- One of two columns in the mast of a vehicle's lift. A guide rail runs up the front of each.
- Datum: top of the mast's foot plate, the column's front plane, the rail's centreline.
- The head plate's underside is 950 up. Foot and head are joined to the column.
- A flat bar 30 wide, joined to the front, carries the rail.
- Two limit switches lie on the right-hand column's outer side, at 55 and 923 up. Each has M3 × 20 screws through a 14 mm case, 13 and 37 behind the front plane.
- Room: 127 mm back to an electrics plate; 53 mm outward to a cable chain.
- Load, all taken on one column: 250 N·m bending toward the front, with the carriage centred up to 790 up and the load 305 ahead of the front plane.
- 120 a year.

Stiffness decides this column, because its lean tips the load. Square tube in S235, 50 × 50 × 4 mm with 8 mm corners, has a second moment of about 238,000 mm⁴. The stress is 250,000 / 9,500 = 26 MPa. With the carriage raised, the lean is 250,000 × 790 / (210,000 × 238,000) = 0.0040 rad, so the load, 305 mm ahead, drops about 1.2 mm.

A closed section also resists twist when the magazine sits to one side, which an open channel would do poorly. It leaves room for chain and electrics.

The tube is sawn square to 950 mm and welded. Its 4 mm wall takes the M3 threads, since the screws reach 6 mm past the switch. Both columns get the same four holes, so they are one part.

The part in FreeCAD (millimetres):

```python
"""Upright. The origin is the middle of the tube's lower end, 25 behind the front plane; x points back, z up, and the switches' side faces -y."""

import FreeCAD as App
import Part
from FreeCAD import Vector

SKIRT_Z = 20
PAD_T = 10
PAD_Z = SKIRT_Z + PAD_T
MEMBER_H = 35
STROKE = 630
PLATE_T = 10
FOOT_Z = PAD_Z + MEMBER_H
BUFFER_H = 25
CARRIAGE_X = 180
CARRIAGE_H = 270
CARRIAGE_Z = FOOT_Z + PLATE_T + BUFFER_H
HEAD_Z = CARRIAGE_Z + CARRIAGE_H + STROKE + BUFFER_H
BLOCK_H = 30
MAST_X = CARRIAGE_X + PLATE_T + BLOCK_H
MAST_W = 50
MAST_T = 4
MAST_R = 8
MAST_MID = MAST_X + PLATE_T + MAST_W / 2
LIMIT_ZS = (130, HEAD_Z - BUFFER_H - 2)
LIMIT_SCREW_XS = (243, 267)
RIGHT = Vector(0, -1, 0)


def bore(d, depth, origin, way):
    """A drill that goes in at the origin, against the given way."""
    return Part.makeCylinder(d / 2, depth, origin, way * -1)


def rounded_bar(size, r, length):
    bar = Part.makeBox(size, size, length, Vector(-size / 2, -size / 2, 0))
    return bar.makeFillet(r, [e for e in bar.Edges if e.BoundBox.ZLength > length / 2])


def box_tube(size, wall, r, length):
    return rounded_bar(size, r, length).cut(rounded_bar(size - 2 * wall, r - wall, length))


def make_upright():
    foot = FOOT_Z + PLATE_T
    upright = box_tube(MAST_W, MAST_T, MAST_R, HEAD_Z - foot)
    for x in LIMIT_SCREW_XS:
        for z in LIMIT_ZS:
            upright = upright.cut(bore(3, MAST_T, Vector(x - MAST_MID, -MAST_W / 2, z - foot), RIGHT))
    return upright


result = make_upright()
Part.show(result)
```
